A gear motor turns this wheel at 86 rpm to drive a mower's rubber track at about 3 km/h. The track has steel cores every 60 mm, each 28 mm long, with inner faces 14 mm inside the line of its cords; the pocket between the guide horns is 22 mm wide and ends 2.5 mm outside that line. The shaft is 20 mm in diameter and reaches 39 mm beyond its shoulder, with a 6 x 6 x 32 mm key sunk 3.5 mm and an M8 thread in its end. The track's middle plane lies 20 mm from that shoulder. Peak torque is 82 N m, with 1,650 N of radial pull, among mud and stones. The maker needs 2,000 a year.

At 86 rpm, 3 km/h asks for some 580 mm a turn. Ten teeth at 60 mm give 600 mm and a pitch radius of 95.5 mm.

The cores rest on a root circle of 81.4 mm radius. There the gap between them narrows to about 23 mm, so the teeth are 22 mm wide at the root and taper to 10 mm to enter freely. The body is 14 mm thick, 4 mm clear on each side of the pocket.

Cast steel takes knocks from stones, and 2,000 a year justify a pattern, so the teeth are sand cast with 2 degrees of draft and left unmachined. Five windows save about half a kilogram.

The hub is 46 mm across and 40 mm long, 1 mm longer than the shaft end, so an end screw can clamp it. The key bears with 8,200 N on 26 x 2.5 mm, or 126 MPa. The hub is faced, reamed and broached.

The model, in CadQuery:

```python
"""Sprocket. Origin: on its axis, in the track's middle plane; the shaft's shoulder lies at z = -20."""

import math
import cadquery as cq


def polar(radius, angle):
    return (radius * math.cos(math.radians(angle)), radius * math.sin(math.radians(angle)))


TRACK_PITCH = 60
CORE_IN = 14
DRAFT = 2
SPROCKET_TEETH = 10
SPROCKET_R = SPROCKET_TEETH * TRACK_PITCH / (2 * math.pi)
SPROCKET_W, SPROCKET_HUB_D, SPROCKET_HUB_L, TOOTH_ROOT_W, TOOTH_TIP_W = 14, 46, 40, 22, 10
SPROCKET_ROOT, SPROCKET_TIP = SPROCKET_R - CORE_IN - 0.1, SPROCKET_R + 1
SPROCKET_WINDOWS, SPROCKET_WINDOW_D, SPROCKET_WINDOW_R = 5, 36, 50
DRIVE_SHAFT, DRIVE_KEY = 20, (6, 6, 32, 3.5, 2.8)  # DIN 6885: width, height, length, depth in shaft and in hub


def turned(points):
    """A body of revolution about z, from its half section (radius, z)."""
    return cq.Workplane("XZ").polyline(points).close().revolve(360, (0, 0), (0, 1))


def sprocket_outline(inset):
    """Teeth and root circle, drawn in by so much for the draft."""
    root, tip = SPROCKET_ROOT - inset, SPROCKET_TIP - inset
    foot, top = math.degrees(math.asin((TOOTH_ROOT_W / 2 - inset) / root)), math.degrees((TOOTH_TIP_W / 2 - inset) / tip)
    step = 360 / SPROCKET_TEETH
    outline = cq.Workplane("XY").moveTo(*polar(root, -foot))
    for k in range(SPROCKET_TEETH):
        outline = (
            outline.lineTo(*polar(tip, k * step - top))
            .lineTo(*polar(tip, k * step + top))
            .lineTo(*polar(root, k * step + foot))
            .threePointArc(polar(root, (k + 0.5) * step), polar(root, (k + 1) * step - foot))
        )
    return cq.Sketch().face(outline.close().val()).vertices().fillet(3).reset()


def sprocket_casting():
    lean, side, end = math.tan(math.radians(DRAFT)), SPROCKET_W / 2, SPROCKET_HUB_L / 2
    teeth = (
        cq.Workplane("XY")
        .placeSketch(sprocket_outline(0), sprocket_outline(lean * side).moved(cq.Location((0, 0, side))))
        .loft(ruled=True)
        .mirror("XY", union=True)
    )
    hub = [(SPROCKET_HUB_D / 2, end), (SPROCKET_HUB_D / 2 + lean * (end - side), side)]
    casting = (
        teeth.union(turned([(0, end), *hub, *((r, -z) for r, z in hub[::-1]), (0, -end)]))
        # the two circles where the hub meets the web
        .edges(cq.selectors.BoxSelector((-1, -1, -side - 1), (1, 1, side + 1)))
        .fillet(4)
    )
    window = SPROCKET_WINDOW_D / 2
    cutter = turned([(0, side + 1), (window + lean * (side + 1), side + 1), (window, 0), (window + lean * (side + 1), -side - 1), (0, -side - 1)])
    windows = (
        cq.Workplane("XY")
        .polarArray(SPROCKET_WINDOW_R, 0, 360, SPROCKET_WINDOWS)
        .eachpoint(lambda loc: cutter.val().moved(loc), combine=True)
    )
    return casting.cut(windows)


keyway = cq.Workplane("XY").box(DRIVE_SHAFT / 2 + DRIVE_KEY[4], DRIVE_KEY[0], 2 * SPROCKET_HUB_L, centered=(False, True, True))

sprocket = (
    sprocket_casting()
    .faces(">Z").workplane(origin=(0, 0, 0)).cskHole(DRIVE_SHAFT, DRIVE_SHAFT + 1, 90)
    .faces("<Z").workplane(origin=(0, 0, 0)).cskHole(DRIVE_SHAFT, DRIVE_SHAFT + 1, 90)
    .cut(keyway)
)

result = sprocket
```
